One fixed axle carries two road wheels, one on each side of a track beam. Distances are from the track's middle plane.

- A bush through the beam, bore 25 H7, with faces at 30 either side.
- Each wheel turns on two 6205 bearings (25 x 52 x 15) that stand against the bush, so the outer ring faces are at 60. The inner rings are 33.6 mm across and must be clamped to the bush.
- The hull's side is at 81 on one side. Only an open spanner reaches in there. The nut is an M16 flange nut, 16 high. On the other side the deck's edge is at 96.
- It must come out from the outer side with the track frame in place.
- Worst load: 3.0 kN on each wheel, on a crest.
- Mud and water. 600 a year.

There are only 21 mm between bearing and hull, so the head goes outside and the nut inside. The thread ends at 79, 2 mm short of the hull.

The wheel's load acts 15 mm beyond the bush: 3.0 kN x 15 mm = 45 N m, only 30 MPa on a 25 mm shank. Clamping loads it more. A nut at 80 N m pulls with about 25 kN, which is 188 MPa in the 13 mm thread relief. C45 takes that.

I turn it from 32 mm hexagon bar, which stays as the head, so no head has to be forged or milled. The hexagon's corners are 37 mm across and would reach out over the bearing's seal, so a turned face 31 mm across and 1 mm high bears on the inner ring alone.

The shank is 24.98 mm and stops 1 mm short of the nut, so that the nut clamps the rings and not the shoulder.

The model, in OpenSCAD:

```openscad
// Road axle. Screwed in and out by its head from outside, while an open spanner holds the nut by the hull; then both wheels come off.

$fn = 96;

BEAM_W = 40;
BEARING_W = 15;
SLEEVE_L = 10;
BUSH_L = BEAM_W + 2 * SLEEVE_L;
AXLE_D = 24.98;  // g6 under the inner rings
AXLE_THREAD = 16;
AXLE_THREAD_L = 19;
AXLE_SHORT = 1;  // shoulder short of the nut
RELIEF_D = 13;  // thread relief
RELIEF_W = 3;
ROAD_CLAMP = BUSH_L / 2 + 2 * BEARING_W;  // from the track's middle to head and nut
HEAD_FLATS = 32;  // the road axle's head
HEAD_H = 12;
HEAD_FACE = 1;  // its turned face bears on the inner ring alone
LEAD_IN = 0.8;
THREAD_CHAMFER = 1.5;
eps = 0.01;

// From the track's middle to the thread. The shoulder stops short of the nut, so that this clamps the inner rings.
module axle_half(clamp) {
    shoulder = clamp - AXLE_SHORT;
    end = clamp + AXLE_THREAD_L;
    rotate_extrude()
        polygon([
            [0, 0],
            [AXLE_D / 2, 0],
            [AXLE_D / 2, shoulder - LEAD_IN],
            [AXLE_D / 2 - LEAD_IN, shoulder],
            [RELIEF_D / 2, shoulder],
            [RELIEF_D / 2, shoulder + RELIEF_W],
            [AXLE_THREAD / 2, shoulder + RELIEF_W],
            [AXLE_THREAD / 2, end - THREAD_CHAMFER],
            [AXLE_THREAD / 2 - THREAD_CHAMFER, end],
            [0, end]
        ]);
}

module head() {
    top = -ROAD_CLAMP - HEAD_H;
    r = HEAD_FLATS / 2 - 0.5;

    translate([0, 0, -ROAD_CLAMP - HEAD_FACE - eps])
        cylinder(r = r, h = HEAD_FACE + eps);
    difference() {
        translate([0, 0, top])
            cylinder(r = HEAD_FLATS / 2 / cos(30), h = HEAD_H - HEAD_FACE, $fn = 6);
        rotate_extrude()
            polygon([
                [r, top - eps],
                [r + 4, top - eps],
                [r + 4, top + 2],
                [r, top]
            ]);
    }
}

union() {
    axle_half(ROAD_CLAMP);
    translate([0, 0, -ROAD_CLAMP - eps])
        cylinder(d = AXLE_D, h = ROAD_CLAMP + eps);
    head();
}
```
